- The outer segment of a prosthetic finger, under a soft cover. It hinges on the inner segment and is curled by a belt.
- Datum: the hinge axis; x toward the finger's back, z toward the tip.
- Hinge: 2 mm pin in a fork, 8.8 mm between its cheeks, which are 2.5 mm in radius. The inner segment ends at z 3 behind the pin and should stop the tip when straight.
- Belt: 1.5 × 0.4 mm, arriving on the palm side 2.45 mm off the middle, toward +y, with an eye for a 2 mm pin. It takes in 6.4 mm while the tip should turn about 98°.
- Return spring: 5 mm across, hooked to the inner segment at x 4.6, z 6.6. It needs about 27 mm between its hooks' pins with the tip straight.
- The finger should end 35 to 45 mm beyond the hinge.
- Load: 11.8 N on the pad at z 33, from the opposing thumb; the belt then pulls about 115 N. The finger's own grip pulls the belt with 78 N, and a push of 20 N on the tip raises that to 270 N.
- 200 a year.

Turning 98° for 6.4 mm of belt asks for a radius of 3.7 mm at the belt's middle, so the pulley is 3.5 mm. It is a sector formed in the tip itself, because the belt wraps only part of it.

I print the piece in PA12 powder, which gives the finger's shape, the belt's lane and the spring's slot in one go. The pin holes are finished by drilling and reaming. It reaches 39.3 mm beyond the hinge and is 12.6 mm wide, and its hinge tongue is 8.4 mm wide in the 8.8 mm fork.

The belt's pin is the critical place, since up to 270 N sits on one side of it. The pin is 10 mm long, in a boss as wide as that. This leaves 1.6 mm of nylon outside the lane, and the boss stays 0.25 mm clear of the fork. That nylon takes about half the pull: 18 MPa in the thumb's grip, and 135 N on 1.6 × 2 mm, or 42 MPa, under the push of 20 N. Printed PA12 yields at about 48 MPa, so it holds, but with little to spare. If the same push came on top of the thumb's grip, the belt would pull about 307 N and that nylon would bear 48 MPa, with nothing to spare. So a printed tip must first be pulled to 307 N by its belt, before any hand is worn.

The spring lies in a slot open to the back, 5.4 mm wide at the coils, and hooks onto a 1 mm pin at z 33.4. The cut heel meets the inner segment's end when the finger is straight.

The model, in CadQuery:

```python
"""Long tip. The barrel is the inner segment, and the middle joint is the hinge."""

from itertools import accumulate
from math import cos, dist, radians, sin
import cadquery as cq

BARREL_R = 6.9
BARREL_END = 50.5
NYLON_PRESS = 0.1  # a spring pin's hole in a printed piece is so much smaller
PIP_Z = 47.5
PIP_D = 2
FORK_R = 2.5
FORK_GAP = 8.8
DOWEL_SEAT, PIP_BORE = 1.97, 2.1  # reamed and drilled after printing
ANCHOR, ANCHOR_D = (4.2, 33.4), 1  # from the middle joint
SPRING_D, SPRING_SLOT, SPRING_FLOOR = 5, 5.4, 0.5
BELT_WIDTH = 1.5
BELT_T = 0.4
PULLEY_R = 3.5
PULLEY_Y = 2.45
PULLEY_FLANGE_R = 4
PULLEY_END = 198  # degrees from the tip's back
BELT_PIN, BELT_PIN_LENGTH = (0.8, 4.4), 10
PIN_BOSS_FRONT, PIN_BOSS_BACK, PIN_BOSS_END, PIN_BOSS_GAP = (-2, 4.2), 1.8, (0.5, 12), 0.25
BELT_LANE = BELT_WIDTH / 2 + 0.1
# height, palm, back, half width
TIP_ROWS = [(2, -1.8, 10.2, 6.2), (10, -1.8, 11.2, 6.3), (18, -1.2, 11, 6), (26, 0, 10.8, 5.5), (31, -0.2, 10, 5.3),
            (35.5, -0.4, 7.9, 4.6), (38.3, 1, 6, 3), (39.3, 2.7, 4.3, 1)]


def polar(radius, angle):
    return radius * cos(radians(angle)), radius * sin(radians(angle))


def evenly(ribs, count):
    """Ribs at even steps on smooth curves through the given ones, without overshoot."""
    steps = [max(dist(a[:2], b[:2]), dist((a[0], a[2]), (b[0], b[2])), abs(b[3] - a[3])) for a, b in zip(ribs, ribs[1:])]
    rates = [[(v - u) / h for u, v in zip(a, b)] for a, b, h in zip(ribs, ribs[1:], steps)]
    slopes = [rates[0], *([2 * p * q / (p + q) if p * q > 0 else 0 for p, q in zip(a, b)] for a, b in zip(rates, rates[1:])), rates[-1]]
    starts = [0, *accumulate(steps)]
    for i in range(count):
        s = i * starts[-1] / (count - 1)
        k = max(j for j in range(len(steps)) if starts[j] <= s)
        t, h = (s - starts[k]) / steps[k], steps[k]
        yield [(1 + 2 * t) * (1 - t) ** 2 * a + t * (1 - t) ** 2 * h * p + t * t * (3 - 2 * t) * b + t * t * (t - 1) * h * q
               for a, b, p, q in zip(ribs[k], ribs[k + 1], slopes[k], slopes[k + 1])]


def skin(ribs, count, widest=0.58, fullness=(2.6, 2)):
    """A smooth solid through ribs, with the fullness of palm and back (2 is an ellipse)."""
    sections = []
    for z, palm, back, half in evenly(ribs, count):
        middle, points = palm + (back - palm) * widest, []
        for angle in range(180, 540, 15):
            u, v = polar(1, angle)
            reach, n = (back - middle, fullness[1]) if u > 0 else (middle - palm, fullness[0])
            size = (abs(u) ** n + abs(v) ** n) ** (1 / n)
            points.append(cq.Vector(middle + reach * u / size, half * v / size, z))
        slopes = [(points[(k + 1) % 24] - points[k - 1]) * 0.5 for k in range(25)]
        points.append(points[0])
        quarters = [cq.Edge.makeSpline(points[k:k + 7], tangents=[slopes[k], slopes[k + 6]], parameters=list(range(7)), scale=False)
                    for k in range(0, 24, 6)]
        sections.append(cq.Wire.assembleEdges(quarters))
    return cq.Solid.makeLoft(sections)


def prism(points, half_width, y=0):
    """A polygon in x and z, extruded to both sides of y."""
    return cq.Workplane("XZ", origin=(0, y, 0)).polyline(points).close().extrude(half_width, both=True)


def rod(radius, half_width, center=(0, 0), y=0):
    """A cylinder along y, extruded to both sides of y."""
    return cq.Workplane("XZ", origin=(0, y, 0)).center(*center).circle(radius).extrude(half_width, both=True)


tongue, barrel_end = FORK_GAP / 2 - 0.2, BARREL_END - PIP_Z

# the heel meets the barrel's end when the finger is straight
heel = cq.Plane(origin=(0, 0, barrel_end + 0.1), xDir=(1, 0, 0.09), normal=(-0.09, 0, 1))
tip = cq.Workplane(obj=skin(TIP_ROWS, 22)).intersect(cq.Workplane(heel).rect(60, 60).extrude(60))

tip = tip.union(
    rod(FORK_R, tongue).union(prism([(-2.2, 1), (FORK_R, 0), (FORK_R, 6), (-0.8, 6)], tongue))
)

# the pulley is a sector on the palm side
pulley = (
    cq.Workplane("XZ")
    .moveTo(*polar(PULLEY_FLANGE_R, 145))
    .threePointArc(polar(PULLEY_FLANGE_R, (145 + PULLEY_END) / 2), polar(PULLEY_FLANGE_R, PULLEY_END))
    .lineTo(*polar(FORK_R - 0.1, PULLEY_END + 50))
    .lineTo(0, 0)
    .lineTo(0, 8.5)
    .close()
    .extrude(tongue, both=True)
)
tip = tip.union(pulley)

# a boss beyond the fork bears the belt's pin to both its ends
(pin_x, pin_z), front = BELT_PIN, PIN_BOSS_FRONT
boss = prism([(front[0], FORK_R), (PIN_BOSS_BACK, FORK_R), PIN_BOSS_END, front], BELT_PIN_LENGTH / 2)
tip = tip.union(boss.cut(rod(FORK_R + PIN_BOSS_GAP, BELT_PIN_LENGTH)))

# the belt's lane, and room for its eye
lane = BELT_LANE + 0.1
belt = (
    prism([(0, -FORK_R - 2), (0, pin_z + 1.6), (-6, pin_z + 2.6), (-6, -FORK_R - 2)], lane, PULLEY_Y)
    .cut(rod(PULLEY_R, 2 * lane, y=PULLEY_Y))
    .union(rod(PIP_D / 2 + BELT_T + 0.2, lane, BELT_PIN, PULLEY_Y))
    .union(prism([(pin_x - 0.6, pin_z - 1.45), (pin_x, pin_z), (pin_x - 2.6, pin_z - 1.1)], lane, PULLEY_Y))
)
tip = tip.cut(belt)

# the return spring's slot, widest where the coils are
floor, end = ANCHOR[0] - SPRING_SLOT / 2, ANCHOR[1] + 1.3
tip = tip.cut(prism([(SPRING_FLOOR, -FORK_R), (15, -FORK_R), (15, end), (floor, end)], SPRING_D / 2))
tip = tip.cut(prism([(FORK_R - 0.2, 1), (15, 1), (15, end - 1.5), (floor + 1.2, end - 1.5)], SPRING_SLOT / 2))

tip = (
    tip.cut(rod(DOWEL_SEAT / 2, BARREL_R, BELT_PIN))
    .cut(rod(PIP_BORE / 2, BARREL_R))
    .cut(rod((ANCHOR_D - NYLON_PRESS) / 2, BARREL_R, ANCHOR))
)

result = tip
```
